- Carries the pivot and the end stop of a hand lever on the narrow edge of an oven door.
- Datum: the lever's pivot axis, square to the door's edge. The edge is flat and 42.5 mm deep; the pivot lies 20 mm from its front.
- The door offers two M5 tapped holes, 38 mm above and below the pivot and 8.5 mm nearer the oven.
- The lever turns on a shoulder screw with an M6 thread, 11 mm long, on a seat 12 mm out from the door's edge.
- A 5 mm hardened pin stops the lever in a curved slot. It stands 12.6 mm toward the user and 18 mm below the pivot, and projects 8 mm.
- Shut, the latch pulls with 200 N toward the oven. A 100 N push on the raised handle puts about 450 N on the pin.
- The latch must be adjustable by 2 mm toward and away from the oven.
- 600 a year.

The pivot thread and the stop pin both want depth, while the fixing screws want a low seat. So the base is a 7 mm plate with a 12 mm pad in its middle.

- **Plate 38 x 92 mm:** it fits the door's edge and reaches past both screws. Only when set the full 2 mm toward the user does it stand 1 mm past the door's front.
- **Pad 62 mm high:** it gives the M6 thread its full 11 mm and the pin 12 mm of hold. Even at the pin's tip, 450 N would press the hole's edge with only about 60 MPa. It ends short of the screws' washers.
- **Slots 6 mm wide**, with 2 mm of travel each way. They run in line with the latch's pull, so the clamped screws hold it by friction.
- **Pin hole** reamed 0.03 mm undersize for a press fit.

It is milled from 6061-T6 flat bar in two set-ups, which puts pivot and pin holes in one clamping. It is anodised, with the reamed and tapped holes plugged.

The model, in build123d:

```python
"""Latch base."""

import math
from build123d import *

CORNER_R = 6
DOOR_SCREW_Y = 614.5
LATCH_Y = 623
LATCH_BASE, LATCH_SCREW_Z, LATCH_SEAT, LATCH_PAD = (38, 92, 12), 38, 7, 62
LATCH_SLOT, LATCH_SET = 6, 2  # the slots' width, and how far they let the latch be set toward and away from the oven
LATCH_HOLES = [(DOOR_SCREW_Y - LATCH_Y, s * LATCH_SCREW_Z) for s in (-1, 1)]
STOP_R = 22
STOP_ANGLE = 305
STOP_D = 5
PIN_GRIP = 0.03
UP = (Align.CENTER, Align.CENTER, Align.MIN)


def polar(r, angle):
    return r * math.cos(math.radians(angle)), r * math.sin(math.radians(angle))


w, h, t = LATCH_BASE
with BuildPart() as base:
    with BuildSketch():
        RectangleRounded(w, h, CORNER_R)
        with Locations(*LATCH_HOLES):
            SlotCenterToCenter(2 * LATCH_SET, LATCH_SLOT, mode=Mode.SUBTRACT)
    extrude(amount=LATCH_SEAT)
    Box(w, LATCH_PAD, t, align=UP)
    with Locations((0, 0, t)):
        Hole(6 / 2)  # tapped M6 for the pivot, which goes in with thread lock
        with Locations(polar(STOP_R, STOP_ANGLE)):
            Hole((STOP_D - PIN_GRIP) / 2)  # reamed undersize

result = base.part
```
